Folding propeller blades pivot on M6 bolts, 47.5 mm either side of the shaft. Below each blade is a lug of the hub; this part holds the bolts' upper ends, so that they aren't bent. It lies on the hub's flat top, 62 x 22 mm, which has two lightening pockets 20 x 10 mm centred 17.5 mm from the shaft and a 7 mm hole in the middle. At 4,000 rpm each blade pulls outward with 2.8 kN, about half of it through this part. It spins in spray and dust and must not unbalance the rotor. Needed: 3,600 a year.

The two blades pull against each other, so this is a tie bar in plain tension, and flat sheet does it. I use 3.04 mm 6061-T6, laser cut, tumbled and anodised.

It is 22 mm wide like the hub. Slots over the hub's pockets save weight and leave 12 mm of width. There 1.4 kN acts on 12 x 3.04 = 36.5 mm², or 38 MPa, far below the 276 MPa yield.

The ends are round and reach 16 mm past each bolt's centre, so 12.9 mm of metal remains outside the 6.2 mm hole and can't tear out. The outline is symmetrical about the shaft, so the plate balances itself and can go on either way up.

The part in FreeCAD (millimetres):

```python
"""Hub plate."""

import FreeCAD as App
import Part
from FreeCAD import Vector

PLATE = 3.04
CLEAR = {3: 3.4, 4: 4.5, 5: 5.5, 6: 6.2, 8: 8.2}  # holes for screws
PIVOT_X = 47.5
HUB_W = 22
HUB_SLOT_X = 17.5
HUB_SLOT_L = 20
HUB_SLOT_W = 10
HUB_EYE_D = 7


def slot(x, length, width):
    """Solid with round ends, centred on x; length is the overall length."""
    r = width / 2
    a = length / 2 - r
    p1 = Vector(x - a, -r, 0)
    p2 = Vector(x + a, -r, 0)
    p3 = Vector(x + a, r, 0)
    p4 = Vector(x - a, r, 0)
    wire = Part.Wire([
        Part.LineSegment(p1, p2).toShape(),
        Part.Arc(p2, Vector(x + a + r, 0, 0), p3).toShape(),
        Part.LineSegment(p3, p4).toShape(),
        Part.Arc(p4, Vector(x - a - r, 0, 0), p1).toShape(),
    ])
    return Part.Face(wire).extrude(Vector(0, 0, PLATE))


def hub_slots():
    return [slot(x, HUB_SLOT_L, HUB_SLOT_W) for x in (-HUB_SLOT_X, HUB_SLOT_X)]


def hub_plate():
    plate = slot(0, 2 * PIVOT_X + 10 + HUB_W, HUB_W)
    holes = hub_slots()
    for x in (-PIVOT_X, PIVOT_X):
        holes.append(Part.makeCylinder(CLEAR[6] / 2, PLATE, Vector(x, 0, 0)))
    holes.append(Part.makeCylinder(HUB_EYE_D / 2, PLATE))
    return plate.cut(holes)


result = hub_plate()
Part.show(result)
```
